Design the last gear in the track drive of a small climbing robot. It halves the speed of a PA6 pinion with 12 teeth of module 0.8, 20° pressure angle and a profile shift of +0.3, whose axis is 14.4 mm away. Taking the gearbox wall as datum, the pinion's teeth span 0.4 to 8.2 mm; the 5.96 mm steel shaft has a flat 2 mm from its axis from 0.6 to 7.8 mm, and a fixed rib stands at 8.0 mm. The housing leaves a radius of about 10.8 mm. It runs greased at 42 rpm, with 0.3 N m lasting and 0.7 N m when the motor reaches its current limit. There are two in a robot and 50,000 robots a year.

Half the pinion's speed means 24 teeth, and 0.8 x (12 + 24)/2 = 14.4 mm matches the given centres. The pinion's +0.3 shift is balanced with -0.3 here, which puts the tip diameter at 20.3 mm, inside the housing.

Acetal runs well against PA6 with grease, and moulding gives teeth and D bore together. The gear is 7 mm wide, from the end of the shaft's flat at 0.6 to 7.6 mm, where the pinion covers its whole face. At 0.7 N m the tooth force is 0.7/0.0096 = 73 N; taken at the tip, it bends the tooth with 70 N on a lever of 1.66 mm. With flanks that run straight into sharp corners at the root, the tooth would be only 1.13 mm thick there and see 6 x 70 x 1.66/(7 x 1.13²) = 78 MPa, and 33 MPa at the lasting torque. That is too much for acetal, which yields at some 65 MPa. Each gap between the teeth therefore ends in one full round of 0.56 mm radius. The weakest section is then 1.23 mm thick on a lever of 1.3 mm, and sees 6 x 70 x 1.3/(7 x 1.23²) = 52 MPa, and 22 MPa at the lasting torque. The round ends 8.9 mm from the axis, below the flank that the pinion touches, which begins at 9.1 mm; the pinion's tips clear its bottom by 0.2 mm.

A solid disc would sink and pull the teeth out of round. Both faces are therefore recessed 2.3 mm, leaving a 2.4 mm web between rim and hub. The 6.1 mm bore keeps its full length, since its flat carries the torque, and has a lead-in at one end. This takes away the first 0.4 mm of the flat and leaves 6.6 mm, so the gear can slide along the shaft to 0.2 mm from the wall; the pinion then still covers all but 0.2 mm of its face.

CAD program (CadQuery, mm):

```python
"""Output gear. z = 0 is its face toward the gearbox wall, 0.6 mm from that wall."""

import math
import cadquery as cq

LEAD_IN = 0.4
SHAFT_D = 6
SHAFT_FLAT = 2
PRESSURE_ANGLE, SHIFT, BACKLASH = 20, 0.3, 0.14
COARSE = 0.8
OUTPUT_TEETH = 24
OUTPUT_W = 7


def polar(radius, angle, centre=(0, 0)):
    return (centre[0] + radius * math.cos(math.radians(angle)), centre[1] + radius * math.sin(math.radians(angle)))


def lean(height, draft):
    return abs(height) * math.tan(math.radians(draft))


def d_outline(d, flat):
    half_flat = math.sqrt((d / 2) ** 2 - flat**2)
    return (
        cq.Workplane("XY")
        .moveTo(flat, -half_flat)
        .lineTo(flat, half_flat)
        .threePointArc((-d / 2, 0), (flat, -half_flat))
        .close()
    )


def gear_outline(module, teeth, shift, thinning=BACKLASH / 2):
    """Involute teeth with full-round roots, the first on +x."""
    alpha, pitch = math.radians(PRESSURE_ANGLE), module * teeth / 2
    base, tip, root = pitch * math.cos(alpha), pitch + module * (1 + shift), pitch - module * (1.25 - shift)
    involute = lambda r: math.tan(math.acos(base / r)) - math.acos(base / r)
    thickness = module * (math.pi / 2 + 2 * shift * math.tan(alpha)) - thinning
    half = lambda r: math.degrees(thickness / 2 / pitch + involute(pitch) - involute(max(r, base)))
    start, step = max(root, base), 360 / teeth
    # one round fills the gap's bottom, and meets the straight feet of both flanks at this radius
    gap = math.radians(step / 2 - half(root))
    foot = root * math.cos(gap) / (1 - math.sin(gap))
    radii = [start + (tip - start) * f for f in (0, 0.2, 0.45, 0.72, 1)]
    outline = cq.Workplane("XY").moveTo(*polar(foot, -half(foot)))
    for a in (k * step for k in range(teeth)):
        outline = (
            outline.lineTo(*polar(start, a - half(foot)))
            .spline([polar(r, a - half(r)) for r in radii[1:]], includeCurrent=True)
            .threePointArc(polar(tip, a), polar(tip, a + half(tip)))
            .spline([polar(r, a + half(r)) for r in radii[-2::-1]], includeCurrent=True)
            .lineTo(*polar(foot, a + half(foot)))
            .threePointArc(polar(root, a + step / 2), polar(foot, a + step - half(foot)))
        )
    return outline.close()


# ring-shaped recess between hub and rim, its walls drafted
recess = (
    cq.Workplane("XZ")
    .polyline(
        [
            ((SHAFT_D + 3.8) / 2 - lean(2.3, 3), 0),
            (13.4 / 2, 0),
            (13.4 / 2 - lean(2.3, 3), 2.3),
            ((SHAFT_D + 3.8) / 2, 2.3),
        ]
    )
    .close()
    .revolve(360, (0, 0, 0), (0, 1, 0))
)
bore_r = (SHAFT_D + 0.1) / 2

gear = (
    gear_outline(COARSE, OUTPUT_TEETH, -SHIFT)
    .extrude(OUTPUT_W)
    .cut(recess)
    .cut(recess.mirror("XY").translate((0, 0, OUTPUT_W)))
    .cut(d_outline(SHAFT_D + 0.1, SHAFT_FLAT + 0.05).extrude(OUTPUT_W))
    .cut(cq.Workplane(obj=cq.Solid.makeCone(bore_r + LEAD_IN, bore_r, LEAD_IN)))
)

result = gear
```
